Design the side walls and ceiling of an incubator chamber. Air inside is moist and up to 65 °C; culture spills are wiped off with detergent and 70% ethanol. Foam covers the outside.

Datum: y from the cabinet's front, z from the bench.
- The floor pan is 925 mm wide. Its floor lies from z = 135 to 136, and its back wall's rear face is at y = 616. The joint must be tight.
- The front frame's rear face is at y = 2; its opening is 925 mm wide and ends at z = 621.
- Left wall: two tubes, 12 mm outside and 10 mm bore, join from outside. The drain, at y = 150, must empty the floor; gas enters at y = 325, z = 168.
- Right wall: a 10 mm latch bolt passes at y = 314, z = 166. Its body has M4 threads 22 mm before and behind.
- Both walls: a tool must reach a door pivot at y = 68, z = 245, through a hole that takes a 15 mm blind grommet. M4 threads are wanted at y = 262 and 474, z = 340.

Yearly need: 800.

Moisture and ethanol call for 304 stainless. One 1 mm sheet, laser cut and bent twice into an upside-down U, gives both walls and the ceiling without a seam overhead.

Inside it measures 925 mm, so the pan fits between the walls and is welded along its edges. The legs reach down to z = 135, level with the pan's underside. The sheet runs from y = 2 to 616, from the front frame to the pan's rear face.

The tube holes are 10 mm, equal to the bore, so the tubes butt against the outside and leave no step. The drain hole's centre is at z = 141, which puts its lowest point at 136, flush with the floor.

The bolt gets a 10.5 mm hole and its body two of 4.5 mm. The pivot holes are 15 mm. One millimetre is too thin for an M4 thread, so four 5.4 mm holes take clinch nuts.

The model, in FreeCAD:

```python
"""Liner."""

import FreeCAD as App
import Part
from FreeCAD import Vector

SIDES = (-1, 1)
CLEAR = {3: 3.4, 4: 4.5, 5: 5.5, 6: 6.6}  # clearance holes
CLINCH = {4: 5.4, 5: 6.4}
FRAME_TOP = 130
HALF = 535
SKIN = 1
CHASSIS_T = 5
FRONT_T = 2
CHASSIS_TOP = FRAME_TOP + CHASSIS_T
NOTCHES_Y = (150, 490)
INNER = 462.5
CEILING = 621
FLOOR = CHASSIS_TOP + SKIN
BACK = 615
LINER_SCREWS = [(262, 340), (474, 340)]
SPIGOT_BORE = 10
DRAIN, GAS_PORT = (NOTCHES_Y[0], FLOOR + SPIGOT_BORE / 2), (325, 168)  # the drain's bore is flush with the floor
ARM_PIN = (68, 245)
SERVICE_D = 15
LOCK = (314, 166)
BOLT_D = 10
LOCK_SCREWS = [(LOCK[0] + 22 * side, LOCK[1]) for side in SIDES]
X = Vector(1, 0, 0)


def block(half_width, top, radius):
    """A block on the chassis, with its two long top edges rounded."""
    box = Part.makeBox(2 * half_width, BACK + SKIN - FRONT_T, top - CHASSIS_TOP,
                       Vector(-half_width, FRONT_T, CHASSIS_TOP))
    edges = [e for e in box.Edges
             if abs(e.CenterOfMass.x) > half_width - 0.01 and e.CenterOfMass.z > top - 0.01]
    return box.makeFillet(radius, edges)


def holes(places, d, span):
    """Cylinders along X at (y, z) places."""
    return [Part.makeCylinder(d / 2, span[1] - span[0], Vector(span[0], y, z), X) for y, z in places]


ACROSS, LEFT, RIGHT = (-HALF, HALF), (-HALF, -INNER), (INNER, HALF)

# Bent sheet, with an inside radius of one thickness
liner = block(INNER + SKIN, CEILING + SKIN, 2 * SKIN).cut(block(INNER, CEILING, SKIN))

cutters = holes([DRAIN, GAS_PORT], SPIGOT_BORE, LEFT)
cutters += holes(LINER_SCREWS, CLINCH[4], ACROSS)
cutters += holes([ARM_PIN], SERVICE_D, ACROSS)
cutters += holes([LOCK], BOLT_D + 0.5, RIGHT)
cutters += holes(LOCK_SCREWS, CLEAR[4], RIGHT)

result = liner.cut(cutters)
Part.show(result)
```
